A laser cutter's slat table needs its right-hand side member, 150 a year. Datum is the table opening's edge, mid-length, at the underside. End tubes 70 mm wide and 100 mm high butt against the edge at ±1554 mm, and 40 mm square bars at ±360 and ±1080 mm, 50 to 90 mm high. Bed tubes 100 mm wide support the member at ±518 and ±1554 mm. On top, at 100 mm height and 35 mm out, sit six ball units at -1330.5, -765.5, -200.5, 364.5, 929.5 and 1494.5 mm, each with two M4 screws 44 mm apart lengthwise, and a sheet stop at -1170 mm with two M6 screws 80 mm apart. Half of an 800 kg load may rest on two ball units. A fixed-width bellows runs 75 mm out from the edge.

Ball units and stop need a flat top 100 mm up, and the bellows leaves 75 mm of width. A 70 x 100 mm rectangular tube in S235 fits, with 5 mm to spare beside the bellows. It is sawn, jig drilled and welded to the end tubes.

Two kilonewtons on one ball unit in the middle of a 936 mm bay give 2000 x 936 / 4 = 0.47 kN·m. With 6 mm walls and round corners the section modulus is about 48 cm³, so the stress is 10 MPa. The wall is there for the threads: 6 mm holds eight turns of M4 and six of M6, with no nuts inside the tube.

At 3178 mm the tube runs flush with the outer faces of the end tubes, so these butt against a flat side. Twelve M4 and two M6 holes go through the top wall only.

The model, in CadQuery:

```python
"""Table side right.

The origin is mid-length at the underside, on the tube's centreline: 35 mm out from the table opening's edge. Y runs to the rear.
"""

import cadquery as cq


def pm(v, about=0):
    return (about - v, about + v)


def row(count, pitch, about=0):
    return tuple(about + (k - (count - 1) / 2) * pitch for k in range(count))


BAY = 1036
TABLE_TUBE_W = 70
TABLE_TUBE_H = 100
TABLE_WALL = 6
TABLE_END = 1.5 * BAY
SLAT_PITCH = 60
SIDE_BALLS = row(6, 565, 82)
BALL_SCREWS = [(0, y) for ball in SIDE_BALLS for y in pm(22, ball)]
SIDE_STOP_AT = -19.5 * SLAT_PITCH
SHEET_STOP_SCREWS = [(0, y) for y in pm(40, SIDE_STOP_AT)]


def hollow_section(w, h, wall, length):
    """Rectangular tube with corners of 1.5 walls."""
    outer = cq.Workplane("XY").box(w, length, h).edges("|Y").fillet(1.5 * wall)
    inner = cq.Workplane("XY").box(w - 2 * wall, length, h - 2 * wall).edges("|Y").fillet(0.5 * wall)
    return outer.cut(inner)


stop = True
top = cq.Workplane("XY", origin=(0, 0, TABLE_TUBE_H))

piece = hollow_section(TABLE_TUBE_W, TABLE_TUBE_H, TABLE_WALL, 2 * TABLE_END + TABLE_TUBE_W)
piece = piece.translate((0, 0, TABLE_TUBE_H / 2))
piece = piece.copyWorkplane(top).pushPoints(BALL_SCREWS).circle(4 / 2).cutBlind(-TABLE_WALL)
if stop:
    piece = piece.copyWorkplane(top).pushPoints(SHEET_STOP_SCREWS).circle(6 / 2).cutBlind(-TABLE_WALL)

result = piece
```
